A slide stainer blows its fumes out through a carbon cassette on the back of the cabinet. This part holds the cassette there.
- Datum: the cassette's centre, on the outer face of the rear cover. The cover is flat there, of 1.5 mm mild steel.
- The cassette is 300 mm wide, 200 mm high and 30 mm thick, and weighs 0.95 kg. The edges of its outer face are chamfered by 1.5 mm.
- A soft gasket on its inner face, 8 mm thick when free, must be squeezed to 6 mm against the cover.
- It is dropped in from above and pulled out by hand, without tools. Fingers need at least 10 mm of it standing free at the top.
- Pulling it out against the gasket takes up to 35 N.
- The air leaves through the outer face, of which at least 70% must stay open.
- Ethanol and xylene vapour pass through.
- Make 200 a year.

The holder is a pocket open at the top that also presses the gasket. Inside it is 36 mm deep: 30 mm of cassette and 6 mm of squeezed gasket. The width of 302 mm leaves 1 mm on each side for sliding.

It is one piece of 1.5 mm DC01 steel, laser cut and bent, welded bare and then powder coated together with the cover. Mild steel spot welds directly to the cover through two 18 mm side flanges, so no screws are needed.

A shelf folded in at the bottom carries the weight. The pocket ends 13.5 mm below the cassette's top edge, which leaves that much to grip. The window in the outer face is 276 x 164 mm, so about 45,000 of 60,000 mm², or 75%, stays open. The frame left round it holds the cassette against the gasket.

The model, in OpenSCAD:

```openscad
// Filter holder, in the cabinet's coordinates: y points out of the back, z up.
// The datum, the cassette's centre on the cover's outer face, is at [270, 418.5, 300].

$fn = 96;

SHEET = 1.5;
REAR = 417;
FAN_X = 270;
FAN_Z = 300;
FILTER_W = 300;
FILTER_H = 200;
FILTER_T = 30;
GASKET_FITTED = 6;
eps = 0.01;

function unit(v) = v / norm(v);
function left(angle) = [-sin(angle), cos(angle)];
function heading(v) = atan2(v[1], v[0]);

// The line through points, moved to its left by depth, with its corners bent for sheet of thickness t.
function bent(points, t, depth) =
    let (last = len(points) - 1,
         ways = [for (i = [0 : last - 1]) unit(points[i + 1] - points[i])])
    [
        points[0] + left(heading(ways[0])) * depth,
        for (i = [1 : last - 1])
            let (a = ways[i - 1],
                 b = ways[i],
                 turn = atan2(cross(a, b), a * b),
                 r = turn > 0 ? 2 * t : -t,
                 setback = abs(r) * norm(a - b) / norm(a + b),
                 centre = points[i] - a * setback + left(heading(a)) * r,
                 steps = ceil($fn * abs(turn) / 360))
            for (k = [0 : steps])
                centre - left(heading(a) + turn * k / steps) * (r - depth),
        points[last] + left(heading(ways[last - 1])) * depth
    ];

// Sheet of thickness t on the left of a line through points, with inside radii of t, from start to end along z.
module folded(points, t, start, end) {
    near = bent(points, t, 0);
    far = bent(points, t, t);
    translate([0, 0, start])
        linear_extrude(end - start)
            polygon(concat(near, [for (i = [len(far) - 1 : -1 : 0]) far[i]]));
}

module rounded_rectangle(w, h, r) {
    offset(r) square([w - 2 * r, h - 2 * r], center = true);
}

y0 = REAR + SHEET;
low = FAN_Z - FILTER_H / 2 - SHEET;
y1 = y0 + GASKET_FITTED + FILTER_T + SHEET;
half = FILTER_W / 2 + 1 + SHEET;
hat = [
    [half + 18, y0 + SHEET],
    [half, y0 + SHEET],
    [half, y1],
    [-half, y1],
    [-half, y0 + SHEET],
    [-half - 18, y0 + SHEET]
];

difference() {
    union() {
        folded([for (q = hat) [FAN_X + q[0], q[1]]], SHEET, low + 5, low + FILTER_H - 12);
        rotate([90, 0, 90])
            folded([[y0 + 0.5, low], [y1, low], [y1, low + 10]], SHEET, FAN_X - half + 6, FAN_X + half - 6);
    }
    translate([FAN_X, y1 + eps, FAN_Z - 5])
        rotate([90, 0, 0])
            linear_extrude(SHEET + 2 * eps)
                rounded_rectangle(FILTER_W - 24, FILTER_H - 36, 6);
}
```
